On a folding welding table each rear leg needs a stop at both ends of its swing. Please design that stop; it sits on the leg head's square tube.

Take the leg's hinge axis as datum. The tube's flat rear face is 15.7 mm inboard of it, 28.6 mm wide with 2.9 mm corner radii, and runs from 56 mm below the axis to 94 mm above. The leg is 28.6 mm wide and 20.6 mm deep. Spread, it leans 27 degrees, and its upright end face stands 12.7 mm inboard of the axis, from 2 to 46 mm above it. On a slippery floor it presses there with up to 4.7 kN.

Folded by hand, the leg must stop about 3 degrees short of plumb, with its foot still outward. Two cheeks, 30.6 mm apart, flank the tube and the leg from 15 mm below the axis to 74 mm above. Rough handling and damp are normal. Volume is 40,000 a year.

Both stops come from one bent plate. The gap between tube and leg is 15.7 − 12.7 = 3 mm, so the plate is 3 mm S235.

It is 30 mm wide. That backs the full width of the leg's end and still passes between the cheeks. It also reaches past the flat of the tube's face, and the tube's rounded corners leave grooves under its edges for the weld. The top edge is 51 mm above the hinge, about 5 mm over the leg's end face, so all four leg walls land on steel.

Flat all the way down, the plate would let the leg swing past plumb, since an upright leg clears it by 12.7 − 10.3 = 2.4 mm. So the lower end is bent outward 30 degrees as a toe. Its tip stands 7.8 mm off the tube, about 50 mm below the hinge, and catches the leg 2.8 degrees short of plumb.

The blank has straight edges and is simply sheared off strip, then bent on a brake. It is powder coated with the welded head.

The model, in build123d:

```python
"""Rear stop plate. Origin on the tube's face, level with the hinge axis and 15.7 mm inboard of it; y points outward, z up."""

from build123d import *

GAUGE_11 = 3.04
SEAT_T = GAUGE_11
SEAT_W = 30
SEAT_UP = 51
TOE_DOWN, TOE_L, TOE_BEND = 42, 10, 30  # the rear plate's toe stops the folded leg


def folded(t, *points, inside=None):
    """Section of a sheet along its middle line; the inside radii are one thickness unless given."""
    with BuildSketch() as section:
        with BuildLine():
            FilletPolyline(*points, radius=(inside or t) + t / 2)
        trace(line_width=t)
    return section.sketch


def toe_point(out):
    """(y, z) on the end of the rear stop plate's toe, so far outside its middle line."""
    point = Vector(SEAT_T / 2, -TOE_DOWN) + Vector(out, -TOE_L).rotate(Axis.Z, TOE_BEND)
    return point.X, point.Y


with BuildPart() as plate:
    with BuildSketch(Plane.YZ):
        add(folded(SEAT_T, (SEAT_T / 2, SEAT_UP), (SEAT_T / 2, -TOE_DOWN), toe_point(0)))
    extrude(amount=SEAT_W / 2, both=True)

result = plate.part
```
